Body of a lathe steady rest. Datums: spindle axis and the body's back face.
- Bed: flat way 105 mm below the axis; 90° prism, 11 mm wide at that level, centred 21.5 mm to one side.
- Three radial fingers, 13.9 x 8 mm, at 120°, the first straight up. They slide in the back face, 1 mm proud.
- An M8 bolt through each finger, parallel to the axis and 41 mm from it. Its 16 mm washer seats 19.5 mm in front of the back face.
- Vertical M10 clamp bolt under the axis, 28 mm from the back face. Its 20 mm washer seats 20 mm above the flat way; the bolt stands up to 18 mm higher.
- Passes 50 mm bar endwise, 25 mm bar from the side away from the prism.
- Loads: 500 N outward on any finger; 7.5 kN at the clamp.
- At most 50 mm along the bed, 1.3 kg.
- 2,000 a year; oil and chips.

A bar entering from the side calls for a C. I make it a 104 mm ring with a 60 mm bore and a 36 mm mouth, on a column and a 60 x 44 mm foot. Iron suits the stiffness, and sand casting suits 2,000 a year. The flat back is the parting face, with 1.2° of draft away from it.

The channels are milled 14 mm wide and 7 mm deep, which gives the fingers 0.1 mm of play and leaves them 1 mm proud. Behind a channel 13 mm of the 20 mm ring remains. With 500 N on the top finger that section sees about 35 N/mm², more than the 25 I like in iron. Bringing it down to 25 takes a ring about 25 mm thick, which would use up the mass allowance (1.1 kg now, 40 g more per millimetre) and need longer M8 bolts. I keep the 20 mm and order the iron as EN-GJL-250: it has some 200 N/mm² in walls this thick, and 200 / 35 leaves a factor of 5.7, so the ring holds.

The clamp nut's corners reach behind the column's front face, so the column has a 32 mm wide window. It draws with the pattern. The 90° groove ends in a round R2 relief, which clears the prism's crest and avoids a sharp notch.

The model, in build123d:

```python
"""Frame, lying on its back: the spindle axis is Z, the back face is at z = 0, the foot points to -X and the prism's groove is on the +Y side."""

from math import hypot, isclose, radians, tan
from build123d import *

CENTRE_HEIGHT = 105  # of the lathe's spindle above its flat way
RING_D, BORE_D, RING_T = 104, 60, 20
FOOT_W, FOOT_H, FOOT_L = 60, 20, 44
WINDOW_W, WINDOW_H, WINDOW_R = 32, 28.5, 8
HORN, LOWER_HORN, LOWER_HORN_ANGLE = 14, 8, 250  # the ring's end faces: offsets from the axis, direction
DRAFT, FOOT_DRAFT = 1.2, 2.5
SOLE_STOCK = 2.5  # milled off the casting
CAST_R, EDGE_R, CORNER_R = 4, 1.5, 2
BLEND_R = 12  # from the column into the ring
FINGERS = 3
CHANNEL_W, CHANNEL_DEPTH = 14, 7
CHANNEL_R = 0.5  # at the channels' roots
LOCK_R = 41
LOCK_HOLE_D = 8.4  # ISO 273 fine for M8
SPOT_D, SPOT_DEPTH = 17, 0.5  # seats of the lock washers
VEE_Y, VEE_W = 21.5, 11  # 90 degree groove for the bed's prism
RELIEF_W, RELIEF_DEPTH = 4, VEE_W / 2 + 0.2  # round root of the groove
CLAMP_Z = 28
CLAMP_HOLE_D = 11  # ISO 273 medium for M10
SEAT_W, SEAT_R = 22, 5  # flat seat of the clamp washer in the drafted face
SOLE_X = -CENTRE_HEIGHT
SEAT_X = SOLE_X + FOOT_H
SLOPE = tan(radians(FOOT_DRAFT))
FROM_RIGHT = (Align.MAX, Align.CENTER)


def corners_on(sketch, d):
    """The corners that lie on this circle, from the foot upward."""
    return [v for v in sketch.vertices().sort_by(Axis.X) if isclose(hypot(v.X, v.Y), d / 2) and abs(v.Y) > 1]


def frame_casting():
    """The frame as cast, without gating and washer pads, parted at its flat back, with stock on the sole."""
    toe = (SEAT_X + SPOT_DEPTH, FOOT_L)
    floor_x = toe[0] + FOOT_L * SLOPE
    with BuildSketch() as opening:
        with Locations((0, -HORN)):
            Rectangle(2 * RING_D, RING_D, align=(Align.CENTER, Align.MAX))
        with Locations(Rot(Z=LOWER_HORN_ANGLE) * Pos(0, LOWER_HORN)):
            Rectangle(2 * RING_D, RING_D, align=(Align.CENTER, Align.MIN), mode=Mode.INTERSECT)
    with BuildPart() as casting:
        with BuildSketch() as outline:
            Circle(RING_D / 2)
            Rectangle(CENTRE_HEIGHT + FOOT_H, FOOT_W, align=FROM_RIGHT)
            Circle(BORE_D / 2, mode=Mode.SUBTRACT)
            add(opening, mode=Mode.SUBTRACT)
            with Locations((floor_x + WINDOW_H, 0)):
                RectangleRounded(CENTRE_HEIGHT, WINDOW_W, WINDOW_R, align=FROM_RIGHT, mode=Mode.SUBTRACT)
            fillet(corners_on(outline, BORE_D), CORNER_R)
            fillet(corners_on(outline, RING_D)[2:], CAST_R)
            fillet(corners_on(outline, RING_D)[:2], BLEND_R)
        extrude(amount=FOOT_L)
        draft(casting.faces().filter_by(Plane.XY, reverse=True), Plane.XY, DRAFT)
        with BuildSketch(Plane.XZ) as step:  # ring and column are thinner than the foot
            Polygon((floor_x - RING_T * SLOPE, RING_T), (RING_D, RING_T), (RING_D, FOOT_L), toe, align=None)
            fillet(step.vertices().group_by(Axis.Y)[0].sort_by(Axis.X)[0], CAST_R)
        extrude(amount=RING_D, both=True, mode=Mode.SUBTRACT)
        fronts = casting.faces().filter_by(Plane.XY).sort_by(Axis.Z)[1:]
        fillet(fronts.edges().filter_by(lambda e: e.center().X > SOLE_X - CAST_R), EDGE_R)
        with BuildSketch(Plane.XZ):  # the foot closes the window
            Polygon((SOLE_X - FOOT_H, 0), (floor_x, 0), toe, (SOLE_X - FOOT_H, FOOT_L), align=None)
        extrude(amount=WINDOW_W / 2 + CAST_R, both=True)
        split(bisect_by=Plane((SOLE_X - SOLE_STOCK, 0, FOOT_L), z_dir=(1, 0, -tan(radians(DRAFT)))))
    return casting.part


casting = frame_casting()
with BuildPart() as channel:  # guides a finger
    Box(RING_D / 3, CHANNEL_W, 2 * CHANNEL_DEPTH)
    fillet(channel.edges().filter_by(Axis.X), CHANNEL_R)
with BuildPart() as frame:
    add(casting)
    split(bisect_by=Plane.YZ.offset(SOLE_X))
    with PolarLocations(LOCK_R, FINGERS):
        add(channel.part, mode=Mode.SUBTRACT)
    with Locations(Plane.XY.offset(RING_T)), PolarLocations(LOCK_R, FINGERS):
        CounterBoreHole(LOCK_HOLE_D / 2, SPOT_D / 2, SPOT_DEPTH)
    with BuildSketch():  # V-groove and its relief
        with Locations((SOLE_X, VEE_Y)):
            RegularPolygon(VEE_W / 2, 4)
            SlotOverall(2 * RELIEF_DEPTH, RELIEF_W)
    extrude(amount=FOOT_L, mode=Mode.SUBTRACT)
    with BuildSketch(Plane.XY.offset(CLAMP_Z - SEAT_W / 2)):  # seat of the clamp washer
        with Locations((SEAT_X + SEAT_R, 0)):
            SlotCenterToCenter(SEAT_W, 2 * SEAT_R, rotation=90)
    extrude(amount=FOOT_L, mode=Mode.SUBTRACT)
    with BuildSketch(Plane.YZ.offset(SOLE_X)):
        with Locations((0, CLAMP_Z)):
            Circle(CLAMP_HOLE_D / 2)
    extrude(amount=FOOT_H, mode=Mode.SUBTRACT)

result = frame.part
```
